- Nine of these stand in each arc chute of a 480 V, 400 A switch. They draw the arc away from the opening contacts, split it and cool it.
- Datum: the edge nearest the contact shaft, 62 mm from the shaft's axis, and the pole's middle.
- Each is held at both sides in grooves 1.7 mm wide and 25.2 mm long, starting at the datum edge. The groove floors are 29.8 mm apart.
- Beyond the grooves the chute is 25 mm wide, and free to at least 35 mm from the datum edge.
- A pair of copper blades swings through all nine plates. It stays within 11 mm of the middle and reaches 11 mm past the datum edge.
- Neighbouring plates stand 5.5° apart about the shaft.
- Short, very hot arcs; otherwise dry indoor air.
- Six chutes per switch and 3,000 switches make 162,000 a year.

A magnetic plate with a notch pulls an arc into the notch, so the material is steel, and mild DC01 strip is enough. With 162,000 a year a blanking die pays; the plates are then zinc plated.

The plate is 1.5 mm thick for the 1.7 mm groove, and 29.6 mm wide between groove floors 29.8 mm apart. Its straight sides are 25 mm long.

The notch starts 24.6 mm wide, which leaves the blades 12.3 − 11 = 1.3 mm at each side. It keeps this width for 12 mm, past the 11 mm that the blades reach. Then it narrows to a slit under 4 mm wide that ends 26.7 mm in, and leads the arc away from the blades into solid steel.

Behind the grooves the plate steps in to 24.4 mm, to pass between the chute's walls, and tapers to a 14 mm nose. On the strip, this nose lies in the next plate's notch, which saves steel.

The model, in CadQuery:

```python
"""Splitter plate."""

import cadquery as cq

SPLITTER_T = 1.5
SPLITTER_W, SPLITTER_L, SPLITTER_TAB = 29.6, 34.8, 25
SPLITTER_HALF = [(1.3, 26.7), (1.9, 21.7), (12.3, 12), (12.3, 0), (SPLITTER_W / 2, 0), (SPLITTER_W / 2, SPLITTER_TAB), (12.2, SPLITTER_TAB), (12.2, 29.5), (7, SPLITTER_L)]


def both_sides(half):
    """An outline from its half on the positive side."""
    return [*half, *((-x, y) for x, y in reversed(half) if x)]


plate = (
    cq.Workplane("XY")
    .polyline(both_sides(SPLITTER_HALF))
    .close()
    .extrude(SPLITTER_T)
    .edges("|Z")
    .fillet(SPLITTER_T / 2)
)

result = plate
```
